A router's head carries a motor and a nest of cables that need a roof and a back. Datum: the head plate's rear face at beam height; x across, v forward, h up.

- Motor: 57 square, up to h = 251, between v = 4 and 60.
- Cables come up from a chain whose top lies at h = 104, between v = -156 and -100. It hangs under a 3 mm shelf that reaches back to v = -160. The cables turn forward below h = 154.
- A second chain, 57 wide over its pins, leaves upward between v = -41 and -3, then arches forward. The cover must come off without undoing it.
- The motor's lead leaves through the back in a conduit, which needs a 20 mm grommet hole.
- Separate side panels close it at x = ±74.5, over their outer faces. They are welded to it along its edges, and screwed to the head plate. A separate front plate meets the roof at v = 46. Its tongue, 58 wide, runs back level with the roof to v = 11, in front of the second chain.
- Chips and dust; it moves with the head.
- 300 a year.

The contents are tall in front and low behind, so the cover steps down to follow them. One strip of 1.5 mm DC01, 146 wide so that it fits between the side panels, is laser cut and given three bends: roof, slope, low box top and rear wall. The sides are separate, so every bend runs straight across.

The roof lies at h = 276, which leaves 23 mm over the motor. The slope falls to h = 159, just above where the cables turn, and the rear wall stands at v = -162 behind them, its inner face 0.5 mm clear of the shelf. Its lower edge is at h = 105, 1 mm clear of the chain below.

A slot 60 wide lets the second chain through the roof with 1.5 mm at each side. It runs from v = -45 to the front edge and is open there, so the cover can be drawn off past the standing chain once the front plate is off. That plate's tongue closes the slot as far back as v = 11. Dust can still enter by the 14 mm left ahead of the chain, the 4 mm behind it, and the 2 mm joint between the front plate and the roof, which ends at v = 44.

The grommet hole is in the slope, 20 mm off centre, where the conduit can leave in an easy bend.

The part in build123d (millimetres):

```python
"""Head cover."""

import math
from types import SimpleNamespace as Sizes
from build123d import *

X, Y, Z = Vector(1, 0, 0), Vector(0, 1, 0), Vector(0, 0, 1)
BOTH = (-1, 1)
THIN = 1.5
SEAM_GAP = 0.1  # each side of a welded corner
COVER_GAP = 0.5  # each side, between a coated cover and the plate that it goes over; its screws draw the sheet in
GUIDE_15 = Sizes(width=15, height=15, waist=11, m=4, hole=4.5, head=7.5, sink=5.3, plug=1.1, top=28, gap=4.3, block_w=34,
                 block_l=61.4, steel_l=39.4, along=26, across=26, deep=5, rail_g=1.45, block_g=180, kn=11.4)
GROMMET_HOLE = 20
CARRIAGE = Sizes(width=145, t=25, foot=-104, top=175, groove=62, groove_top=110, groove_r=8.5, web=11)
SLIDE = Sizes(width=136, t=16, foot=-59, top=159, rear=CARRIAGE.t + GUIDE_15.top, pocket=9, pocket_h=87)
HEAD_COVER = Sizes(half=CARRIAGE.width / 2 + COVER_GAP + THIN, rear=-162, foot=104, box=159, knee=-102, ridge=-54, top=276, brow=46,
                   front=63, eave=253, screws=((-1, 114), (1, 114), (1, 140)), grommet=(-14, 200), socket=(-73, 166),
                   spares=((-40, 204), (-40, 240)))
HOOD = Sizes(half=SLIDE.width / 2 + COVER_GAP + THIN, rear=53, corner=143, front=186, nose=34, foot=-59, top=176, notch=33, screws=(-45, 58))
FINGER_GAP = 31  # between the front plate and the spindle's hood, which rises toward it from below: the 25 of ISO 13854, and the overrun into the stop
HEAD_FRONT = Sizes(foot=HOOD.top + FINGER_GAP, slot=60, slot_v=-45, tongue=11, flange=20, screws=(124, 22), screw_h=228)
HEAD_CHEEK = Sizes(root=28, tip=44, foot=68)  # the head's sides reach below the lowered hood's top, so their edges never cross


def on(point, normal=Z, along=None):
    """A place at a point, with its z along the normal."""
    return Location(Plane(point, x_dir=along or (Y if abs(normal.X) > 0.9 else X), z_dir=normal))


def rod(d, z0, z1, mode=Mode.ADD, at=(Location(),)):
    with Locations(*[place * Pos(0, 0, (z0 + z1) / 2) for place in at]):
        Cylinder(d / 2, abs(z1 - z0), mode=mode)


def prism(shape, z0, z1, mode=Mode.ADD, at=(Location(),)):
    for place in at:
        extrude(place * Pos(0, 0, z0) * shape, amount=z1 - z0, dir=Plane(place).z_dir, mode=mode)


def window(width, height, radius):
    with BuildSketch() as sketch:
        RectangleRounded(width, height, radius)
    return sketch.sketch


def drilled(places, d, depth):
    rod(d, -depth, 0, Mode.SUBTRACT, places)


def facet(out, *points):
    """One flat face of a sheet's show side, which looks roughly toward out."""
    points = [Vector(p) for p in points]
    normal = sum((a.cross(b) for a, b in zip(points, points[1:] + points[:1])), Vector()).normalized()
    if normal.dot(out) < 0:
        points, normal = points[::-1], -normal
    return Sizes(normal=normal, sides=list(zip(points, points[1:] + points[:1])))


def across_x(out, half, a, b):
    """A rectangular facet between two (y, z) points, half to each side."""
    return facet(out, (-half, *a), (half, *a), (half, *b), (-half, *b))


def shared(side, other):
    """The stretch of a side along which another side runs, or None."""
    way = (side[1] - side[0]).normalized()
    ends = sorted((p - side[0]).dot(way) for p in other)
    low, high = max(ends[0], 0), min(ends[1], (side[1] - side[0]).length)
    return (side[0] + way * low, side[0] + way * high) if high - low > 0.5 else None


def neighbour(skin, name, side):
    """The facet that meets this side, and the number of its own side there."""
    way = (side[1] - side[0]).normalized()
    for other, face in skin.items():
        for k, edge in enumerate(face.sides):
            if other != name and all((p - side[0]).cross(way).length < 0.01 for p in edge) and shared(side, edge):
                return other, k
    return None, None


def fold(skin, t, names=None, radius=None):
    """Adds a sheet behind the named facets of a skin. Each facet is a flange, bent at this radius, or t, from the
    first one before it that it meets; where facets meet otherwise, they stand corner to corner for welding."""
    names, radius = names or list(skin), radius or t
    meets = {n: [neighbour(skin, n, side) for side in skin[n].sides] for n in names}
    parent = {n: next(p for p in names[:i] if p in [m for m, _ in meets[n]]) for i, n in enumerate(names) if i}
    flats, solids = {}, []
    for name in names:
        normal, lines = skin[name].normal, []
        for (a, b), (other, _) in zip(skin[name].sides, meets[name]):
            way, back = (b - a).normalized(), 0
            if other:
                reach = t * math.tan(math.radians(normal.get_angle(skin[other].normal)) / 2)
                convex = normal.cross(skin[other].normal).dot(way) > 0
                bent = parent.get(name) == other or parent.get(other) == name
                back = reach * convex + (reach * radius / t if bent else SEAM_GAP)
            lines.append((a + normal.cross(way) * back, way))
        points = [p + u * ((q - p).cross(v).dot(normal) / u.cross(v).dot(normal)) for (p, u), (q, v) in zip(lines[-1:] + lines, lines)]
        flats[name] = list(zip(points, points[1:] + points[:1]))
        solids.append(Solid.extrude(Face(Wire.make_polygon(points)), -normal * t))
    for name, base in parent.items():
        k, j = next((k, j) for k, (other, j) in enumerate(meets[name]) if other == base)
        (a, b), normal = shared(flats[base][j], flats[name][k]), skin[base].normal
        turn = normal.cross(skin[name].normal)
        centre = a - normal * (radius + t) if turn.dot(b - a) > 0 else a + normal * radius
        edge = Face(Wire.make_polygon([a, b, b - normal * t, a - normal * t]))
        solids.append(Solid.revolve(edge, normal.get_angle(skin[name].normal), Axis(centre, turn)))
    add(solids[0].fuse(*solids[1:], tol=1e-4) if parent else solids[0])


SLOPE = Vector(0, HEAD_COVER.ridge - HEAD_COVER.knee, HEAD_COVER.top - HEAD_COVER.box)
HEAD_GROMMETS = [on((-HEAD_COVER.half, *HEAD_COVER.grommet), -X),
                 on(Vector(20, HEAD_COVER.knee, HEAD_COVER.box) + SLOPE * 0.55, X.cross(SLOPE).normalized())]


def head_cover_skin():
    c = HEAD_COVER
    low, front = c.foot + 1, c.front - THIN  # clear of the chain below; behind the front plate
    line = [(c.rear, low), (c.rear, c.box), (c.knee, c.box), (c.ridge, c.top), (c.brow - 2, c.top), (front, c.eave - 1),
            (front, HEAD_CHEEK.foot), (HEAD_CHEEK.tip, HEAD_CHEEK.foot), (HEAD_CHEEK.root, low)]
    faces = {"rear": -Y, "box": Z, "slope": -Y, "top": Z}
    edge = c.half - HEAD_FRONT.flange
    flange = [(c.half, HEAD_FRONT.foot), (c.half, c.eave - 4), (edge, c.eave - 4), (edge, HEAD_FRONT.foot)]
    skin = {name: across_x(out, c.half, a, b) for (name, out), a, b in zip(faces.items(), line, line[1:])}
    for s in BOTH:
        skin["side", s] = facet(X * s, *[(s * c.half, *p) for p in line])
        skin["flange", s] = facet(Y, *[(s * x, front, h) for x, h in flange])
    return skin


with BuildPart() as cover:
    fold(head_cover_skin(), THIN, ["slope", "box", "rear", "top"])
    slot = window(HEAD_FRONT.slot, 2 * (HEAD_COVER.brow - HEAD_FRONT.slot_v), 2)  # open to the front, to lift off past the second chain
    prism(slot, -THIN, 0, Mode.SUBTRACT, [Pos(0, HEAD_COVER.brow, HEAD_COVER.top)])
    drilled(HEAD_GROMMETS[1:], GROMMET_HOLE, THIN)

result = cover.part
```
